A robot's lid, a formed ABS skin 4 mm thick, needs a solid seat for its right hinge. Taking x from the robot's centre line, y forward and z from the floor, the hinge leaf is 42 mm wide about x = 102, its top face lies at z = 879, its pin at y = −452, and its two 4.2 mm tapping screws come up at x = 88 and 116, y = −412, reaching 10 mm beyond the leaf; above it the skin's inner face climbs forward at about 36° from z = 892 at y = −434, and the room ends at y = −445 and −385. A gas spring of 150 N pushes the lid far out at x = 220, which puts up to 250 N on this hinge, and 200 blocks are needed a year.

The block fills the wedge between a level hinge leaf and a sloping, slightly crowned lid. I print it in ABS, the lid's own material, so that one adhesive suits both faces and the curved top costs no machining.

It is 44 mm wide, 1 mm more than the leaf on each side, and 32 mm long. Its top follows the skin with a 0.05 mm gap for the glue, except for about the front 5 mm, which are level at z = 911. The bonded face covers roughly 44 × 27 = 1,190 mm² in plan, so 250 N alone gives about 0.2 MPa. But the hinge pin pulls about 32 mm behind the middle of that face, and 250 × 32 = 8,000 N·mm over 44 × 27² / 6 = 5,350 mm³ adds 1.5 MPa at its rear edge. Even 1.7 MPa is little for a structural adhesive.

Two 3.4 mm core holes, 14 mm deep, let the tapping screws cut their own threads and leave 4 mm beyond their tips. At the screws the block is about 28 mm high, so the holes stay well clear of the visible skin. The pin's pull levers on the screws too: the leaf pries about its front end at y = −404, 48 mm from the pin and 8 mm from the screws, so they share 250 × 48 / 8 = 1,500 N, 750 N each. On about 6.6 mm of full thread, or π × 4.2 × 6.6 = 87 mm², that is 8.6 MPa in shear, roughly a third of what solid ABS bears. A print can be weaker between its layers, so the block must be printed solid, and the pull-out of a screw from a printed block is still to be tested. The upright edges have a 4 mm radius.

The model, in FreeCAD:

```python
"""Right hinge block."""

import math
import FreeCAD as App
import Part
from FreeCAD import Vector

Z = Vector(0, 0, 1)
SIDES = (1, -1)  # right, left
SKIN = 4
LID_ROWS = [(-470, 872, 212, 864, 846), (-440, 894, 206, 887, 866), (-404, 920, 194, 913, 880), (-341, 956, 170, 951, 886), (-283, 976, 146, 972, 893),
            (-213, 990, 124, 987, 902), (-160, 997, 115, 995, 910), (-132, 998, 114, 996, 915), (-110, 998, 116, 996, 909), (-79, 997, 120, 995, 902), (11, 978, 141, 975, 889), (147, 945, 173, 939, 868),
            (266, 911, 201, 902, 847), (347, 882, 218, 871, 830), (401, 859, 226, 846, 823), (440, 841, 230, 828, 811), (500, 812, 232, 799, 785)]
LID_EDGE_X, LID_BLEND = 260, 9
HINGE_X = 102
HINGE_Z = 875
LEAF = 3
HINGE_SCREW_Y, HINGE_SCREW_DX = (-424, -408), 14


def block(x, y, z, r):
    """A block between pairs of coordinates, with its upright edges rounded."""
    solid = Part.makeBox(x[1] - x[0], y[1] - y[0], z[1] - z[0], Vector(x[0], y[0], z[0]))
    return solid.makeFillet(r, [e for e in solid.Edges if e.BoundBox.ZLength > 1])


def along(rows, y):
    """The row at y, on curves that pass through the given rows and never overshoot them."""
    k = min(max(sum(r[0] <= y for r in rows) - 1, 0), len(rows) - 2)
    rate = lambda i, j: (rows[i + 1][j] - rows[i][j]) / (rows[i + 1][0] - rows[i][0])

    def slope(i, j):
        p, q = rate(max(i - 1, 0), j), rate(min(i, len(rows) - 2), j)
        return 2 * p * q / (p + q) if p * q > 0 else 0

    h = rows[k + 1][0] - rows[k][0]
    t = (y - rows[k][0]) / h
    return [(1 + 2 * t) * (1 - t) ** 2 * rows[k][j] + t * (1 - t) ** 2 * h * slope(k, j) + t * t * (3 - 2 * t) * rows[k + 1][j] + t * t * (t - 1) * h * slope(k + 1, j)
            for j in range(1, len(rows[0]))]


def rise(rows, y):
    """How fast each column of the rows changes at y."""
    return [b - a for a, b in zip(along(rows, y - 0.5), along(rows, y + 0.5))]


def bezier(*poles):
    curve = Part.BezierCurve()
    curve.setPoles(list(poles))
    return curve.toShape()


def lid_section(y, down):
    """The lid's outline across the robot at y: a crowned top, and a facet to each side. down: the depth under the outer face."""
    (crown, x, z, edge), (d_crown, d_x, d_z, d_edge) = along(LID_ROWS, y), rise(LID_ROWS, y)
    sag, fall = (crown - z) / x ** 2, (z - edge) / (LID_EDGE_X - x)
    top_drop = down * math.hypot(1, d_crown)
    facet_drop = down * math.hypot(1, fall, (d_z + fall * d_x + d_edge) / 2)
    x -= (facet_drop - top_drop) / (fall - 2 * sag * x)
    top = lambda u: Vector(u, y, crown - top_drop - sag * u * u)
    facet = lambda u: Vector(u, y, edge - facet_drop + fall * (LID_EDGE_X - abs(u)))
    a, b, c = x - LID_BLEND, x + LID_BLEND, LID_EDGE_X
    edges = [Part.makeLine(facet(-c), facet(-b)), bezier(facet(-b), top(-x), top(-a)), bezier(top(-a), top(0) + Z * (sag * a * a), top(a)),
             bezier(top(a), top(x), facet(b)), Part.makeLine(facet(b), facet(c)),
             Part.makeLine(facet(c), Vector(c, y, 700)), Part.makeLine(Vector(c, y, 700), Vector(-c, y, 700)), Part.makeLine(Vector(-c, y, 700), facet(-c))]
    return Part.Wire(edges)


def crown(down=0):
    first, last = LID_ROWS[0][0], LID_ROWS[-1][0]
    sections = [lid_section(first + (last - first) * k / 54, down) for k in range(55)]
    return Part.makeLoft(sections, True, False, False, 8)  # solid, not ruled, not closed, degree up to 8


z, x = HINGE_Z + 1 + LEAF, HINGE_X
LEAF_SCREWS = [Vector(x + b * HINGE_SCREW_DX, HINGE_SCREW_Y[1] - 4, z) for b in SIDES]

p = block((x - 22, x + 22), (-434, -402), (z, 911), r=4)
p = p.common(crown(SKIN + 0.05))
p = p.cut([Part.makeCylinder(3.4 / 2, 14, at, Z) for at in LEAF_SCREWS])

result = p.removeSplitter()
Part.show(result)
```
